We need the small panel that the operator of a walk-behind glazing crane reads and reaches from behind. It closes a window 320 wide and 80 high, with 10 mm corners, in a 15 mm steel wall. From the window's centre, the wall has M6 threads at ±173 across and ±40 up.

The panel carries:
- a charge meter with a 52 mm barrel, 58 mm rim and a ring nut 60 across flats;
- a key switch, a jack selector and an emergency stop, with 22 mm barrels, rims of 29, 30 and 40 mm, and ring nuts 28 across flats.

The 22 mm units need keyed holes to IEC 60947-5-1. All reach up to 40 mm back through the window. Someone will hit the stop with a palm, so allow 250 N. It lives outdoors. 20 a year.

This is a flat cover with accurate holes, so I laser-cut it from 3 mm S235 and paint it. At 370 × 110 mm it laps the wall by 25 mm at the ends and 15 mm above and below, which leaves room for the four 6.6 mm screw holes.

The meter sits 120 mm to one side and the stop 120 mm to the other, with the key at -30 and the jack selector at 45. That leaves 40 mm or more between rims, so a gloved hand hits the stop alone. The meter's ring nut measures 69 mm over its corners and clears the window's edge by 5 mm.

The small holes are 22.5 mm with a 3.2 mm notch, so the switches can't turn. A 250 N blow across the 80 mm opening gives 5 N m. On a 60 mm strip less the hole, that is about 90 MPa, well inside S235.

CAD program (build123d, mm):

```python
"""Console. The window's centre lies at x = 0, z = 930, with z up. The outer face is at y = 0 and looks along +y, to the operator, who has +x on the left."""

from math import asin, atan2, cos, hypot, sin
from build123d import *

SKIN = 3
CONSOLE_Z, CONSOLE_WINDOW = 930, (160, 40)  # half the window in the bulkhead
CONSOLE = {"Charge meter": (-120, CONSOLE_Z, 52), "Key switch": (-30, CONSOLE_Z, 22), "Stop button": (120, CONSOLE_Z, 22), "Jack switch": (45, CONSOLE_Z, 22)}  # x, z, barrel
CONSOLE_SCREWS = [(x, CONSOLE_Z + z) for x in (-173, 173) for z in (-40, 40)]
CLEAR = {3: 3.4, 4: 4.5, 5: 5.5, 6: 6.6, 8: 9, 10: 11, 12: 13.5, 16: 17.5, 20: 22}
PANEL_PLAY, PANEL_KEY = 0.5, (3.2, 13)  # IEC 60947-5-1: the hole over a 22 barrel; its notch's width and reach
ADD, CUT = Mode.ADD, Mode.SUBTRACT
Y = Vector(0, 1, 0)
BASE = (Align.CENTER, Align.CENTER, Align.MIN)


def block(x0, x1, y0, y1, z0, z1, mode=ADD):
    with Locations(((x0 + x1) / 2, (y0 + y1) / 2, (z0 + z1) / 2)):
        Box(abs(x1 - x0), abs(y1 - y0), abs(z1 - z0), mode=mode)


def rounds(points, along, d, length, mode=ADD):
    with Locations(*[Plane(p, z_dir=along) for p in points]):
        Cylinder(d / 2, length, align=BASE, mode=mode)


def holes(points, along, d, depth):
    rounds(points, along, d, depth, CUT)


def panel_holes(units, y, t):
    """Holes for switches, lamps and meters in an upright panel; the 22 ones have a notch against turning."""
    for x, z, d in units:
        holes([(x, y, z)], -Y, d + PANEL_PLAY, t)
        if d == 22:
            block(x - PANEL_KEY[0] / 2, x + PANEL_KEY[0] / 2, y - t, y, z, z + PANEL_KEY[1], CUT)


def contour(*nodes):
    """The outline of a belt laid anticlockwise round corners (u, v) and circles (u, v, radius); a negative radius is hollow."""
    nodes = [(*n, 0)[:3] for n in nodes]
    runs = []
    for (u0, v0, r0), (u1, v1, r1) in zip(nodes, nodes[1:] + nodes[:1]):
        a = atan2(v1 - v0, u1 - u0) - asin((r1 - r0) / hypot(u1 - u0, v1 - v0))
        runs.append((Vector(u0 + r0 * sin(a), v0 - r0 * cos(a)), Vector(u1 + r1 * sin(a), v1 - r1 * cos(a))))
    edges = []
    for (a, b), (c, _) in zip(runs, runs[1:] + runs[:1]):
        edges.append(Edge.make_line(a, b))
        if (c - b).length > 1e-6:
            edges.append(Edge.make_tangent_arc(b, (b - a).normalized(), c))
    return Face(Wire(edges))


def oblong(u0, u1, v0, v1, r=0):
    return contour((u0 + r, v0 + r, r), (u1 - r, v0 + r, r), (u1 - r, v1 - r, r), (u0 + r, v1 - r, r))


def plate(outline, t, on=Plane.XY, mode=ADD):
    extrude(on * outline, t, dir=on.z_dir, mode=mode)


def upright(points, y=0):
    """(x, z) places on an upright plate."""
    return [(x, y, z) for x, z in points]


FRONT = Plane.XZ

w, h = CONSOLE_WINDOW[0] + 25, CONSOLE_WINDOW[1] + 15
with BuildPart() as console:
    plate(oblong(-w, w, CONSOLE_Z - h, CONSOLE_Z + h, 8), SKIN, FRONT)
    panel_holes(CONSOLE.values(), 0, SKIN)
    holes(upright(CONSOLE_SCREWS), -Y, CLEAR[6], SKIN)

result = console.part
```
